A moulded plastic water tank, about 5 kg when full, has to stay put on the sheet-steel shelf of a chiller that is rolled over 5 mm sills; one clamp at each end holds it, so 600 are needed a year. Above the shelf come 6 mm of foam, the 96 mm high tank and another 6 mm of foam, which should be squeezed by about 2 mm; the end of the tank carries 6 mm of foam too, and the foam on top starts 12 mm in from the tank's end. Beyond the foam 35 mm of shelf is free, a tray lies 6.6 mm above the tank's top, and a jolt may lift the tank with its own weight, 50 N over both clamps.

The clamp bridges from shelf to tank top, and a strip with two bends does that. It is laser cut and folded from 1.2 mm galvanised sheet, which needs no paint in damp air.

The lip's underside is 106 mm above the shelf: 6 + 96 + 4 mm. It squeezes the top foam from 6 to 4 mm, which takes up the scatter of a moulded tank and keeps steel off cold plastic. Its upper face is 5.2 mm above the tank, clear of the tray.

The lip reaches 36 mm in from the upright, so 18 mm of it bears on foam. The width of 70 mm spreads the load. The foot turns outward by 21 mm, where two M4 screws, 44 mm apart, can be driven from above.

The weakest section is at the screw holes. A jolt puts 25 N on each lip, 39 mm from the screws: 975 N mm on (70 − 9) × 1.2² / 6 = 14.6 mm³ is 67 MPa, well within what this steel bears.

The part in OpenSCAD (millimetres):

```openscad
// Tank clamp.

$fn = 96;
eps = 0.01;

SIDES = [-1, 1];
CLEAR_4 = 4.5;
SHEET = 1.2;
SHELF_TOP = 532;
TANK_SIZE = [380, 136, 96];
TANK_FOAM = 6;
TANK_AT = [-6, 435, SHELF_TOP + TANK_FOAM];
TANK_CLAMP_Z = TANK_AT.z + TANK_SIZE.z + TANK_FOAM * 2 / 3;  // the clamps squeeze the blanket by a third
TANK_CLAMP_WIDTH = 70;
TANK_CLAMP_REACH = 36;
TANK_CLAMP_FOOT = 21;
TANK_CLAMP_HOLES = [for (side = SIDES) [12, side * 22]];

rise = TANK_CLAMP_Z - SHELF_TOP;


module holes(d, points, start, end) {
    for (at = points)
        translate([at.x, at.y, start - eps])
            cylinder(d = d, h = end - start + 2 * eps);
}

function arc(centre, r, from, to, steps = $fn / 4) =
    [for (i = [0:steps])
        let (a = from + (to - from) * i / steps)
        centre + r * [cos(a), sin(a)]];

// The section of the folded sheet, with an inside radius of t and an outside radius of 2 t at each bend.
module folded_section(t) {
    top_bend = [-t, rise - t];
    foot_bend = [2 * t, 2 * t];
    polygon(concat(
        [[-TANK_CLAMP_REACH, rise]],
        arc(top_bend, t, 90, 0),
        arc(foot_bend, 2 * t, 180, 270),
        [[TANK_CLAMP_FOOT, 0], [TANK_CLAMP_FOOT, t]],
        arc(foot_bend, t, 270, 180),
        arc(top_bend, 2 * t, 0, 90),
        [[-TANK_CLAMP_REACH, rise + t]]
    ));
}


difference() {
    rotate([90, 0, 0])
        linear_extrude(TANK_CLAMP_WIDTH, center = true)
            folded_section(SHEET);
    holes(CLEAR_4, TANK_CLAMP_HOLES, 0, SHEET);
}
```
